Sixteen of these hold the wheel bearings of one robot at a fixed distance from its frame, four to a wheel. That makes 32 a year.

- At one end is a plate, at the other the flange of a bearing housing. Their facing surfaces are 36 mm apart and must stay parallel.
- Each surface has a round seat, 7.6 mm across and 1.5 mm deep, with a 4.5 mm hole through its floor.
- M4 screws come through these holes and reach 9.6 mm past the plate's seat floor and 8.5 mm past the housing's.
- The worst load on one piece is 85 N along it and 14 N across it.
- A coupling turns beside it, so stay within 10 mm of its own axis.
- The technician has hand tools only, and must be able to stop it turning while driving the screws.

To tighten a screw in each end, something has to hold the piece, so I start from hexagon bar that takes a spanner. 6061-T6, 7.938 mm across flats, is light and turns well.

Length follows from the seats: 36 + 2 x 1.5 = 39 mm. Each end has a spigot 7.5 mm across and 2 mm long. As the seat is only 1.5 deep, the spigot's end stands on the floor and the hexagon stays 0.5 mm clear. On the pillar, only the two turned end faces set the distance. A 0.3 mm chamfer helps the spigot in.

The M4 thread is 11 mm deep, past the longer screw, in a hole drilled 14 mm deep.

The tapped spigot is the weakest section. Bending is 14 N x 18 mm = 252 N mm on 38 mm³, about 7 MPa, and the 85 N adds 85 / 32 = 3 MPa. The size is therefore set by thread and seat, not by strength.

The model, in CadQuery:

```python
"""Pillar."""

import math

import cadquery as cq

M4_CORE = 3.3
PILLAR_AF, PILLAR_GAP, PILLAR_THREAD, PILLAR_DRILL = 7.938, 36, 11, 14
SPIGOT_D = 7.5
SPIGOT_L = 2
SPIGOT_SUNK = 1.5
PILLAR_L = PILLAR_GAP + 2 * SPIGOT_SUNK
SMALL_LEAD_IN = 0.3

spigots = (
    cq.Workplane("XY")
    .circle(SPIGOT_D / 2)
    .extrude(PILLAR_L)
    .faces("<Z or >Z")
    .edges()
    .chamfer(SMALL_LEAD_IN)
)
pillar = (
    cq.Workplane("XY")
    .workplane(offset=SPIGOT_L)
    .polygon(6, PILLAR_AF / math.cos(math.pi / 6))
    .extrude(PILLAR_L - 2 * SPIGOT_L)
    .union(spigots)
)
for end in ("<Z", ">Z"):
    pillar = (
        pillar.faces(end)
        .workplane(origin=(0, 0, 0))
        .cboreHole(M4_CORE, 4, PILLAR_THREAD, PILLAR_DRILL)  # M4
    )

result = pillar
```
